Each scissor lift has two identical rods that run across it and carry the sliding ends of the links. That is 2,000 a year.

From the rod's middle, the brackets' walls lie between 83.5 and 86 mm on each side. In each wall a roller with an 8 mm bore turns on the rod and runs along a slot. Just inboard, a bush with an 8 mm bore carries a link, centred at 67.5 mm in the worse position. Rollers and bushes must stay free, and nothing may slip off the ends. The rod goes in from one side after the links are in place.

A jam at the middle of the lift's table loads each link end with 1.6 kN, against the rollers. The overall length must stay within 200 mm. Indoor use.

The link pulls 17.25 mm inboard of the roller: 1,600 N x 17.25 mm = 27.6 N m. On a 7.94 mm rod that is 560 MPa, too much for plain bar, so the rod is 42CrMo4, bought quenched and tempered. Bright 5/16 inch bar has the right diameter for the 8 mm bores as it comes; only the ends are turned, then the rod is zinc plated.

Each end steps down to M6 at 86.2 mm, 0.2 outside the bracket. Washer and nut stop on that shoulder, so tightening cannot trap the roller. The plain middle still pushes through from one side.

The shoulder is square, without a fillet or chamfer. Under a washer with a 6.4 mm bore it offers only 17 mm². At 5 N m the nut pulls about 4.2 kN, or 240 MPa, so the washers have to be hardened.

The length of 190 mm leaves 8.8 mm of thread at each end.

The model, in build123d:

```python
"""Slide rod. Centred on z = 0; its square shoulders hold the washers clear of the brackets and leave the sliders free to roll."""

from build123d import *

RUN_FIT, END_PLAY = 0.06, 0.2
BRACKET_X = 86
SLIDE_BORE = 8
ROD_D, ROD_L, ROD_SHOULDER, ROD_CHAMFER = SLIDE_BORE - RUN_FIT, 190, BRACKET_X + END_PLAY, 0.7  # 5/16 inch bright bar
ROD_THREAD = 6  # a size under the rod, so that washer and nut stop on a shoulder


def half_section(points):
    """The (r, z) outline of a round piece, for revolving about Z."""
    with BuildSketch(Plane.XZ) as section:
        with BuildLine():
            Polyline(*points, close=True)
        make_face()
    return section.sketch


R, r, end, c = ROD_D / 2, ROD_THREAD / 2, ROD_L / 2, ROD_CHAMFER
half = [(R, ROD_SHOULDER), (r, ROD_SHOULDER), (r, end - c), (r - c, end), (0, end)]
with BuildPart() as piece:
    revolve(half_section(half + [(x, -z) for x, z in reversed(half)]), Axis.Z)

result = piece.part
```
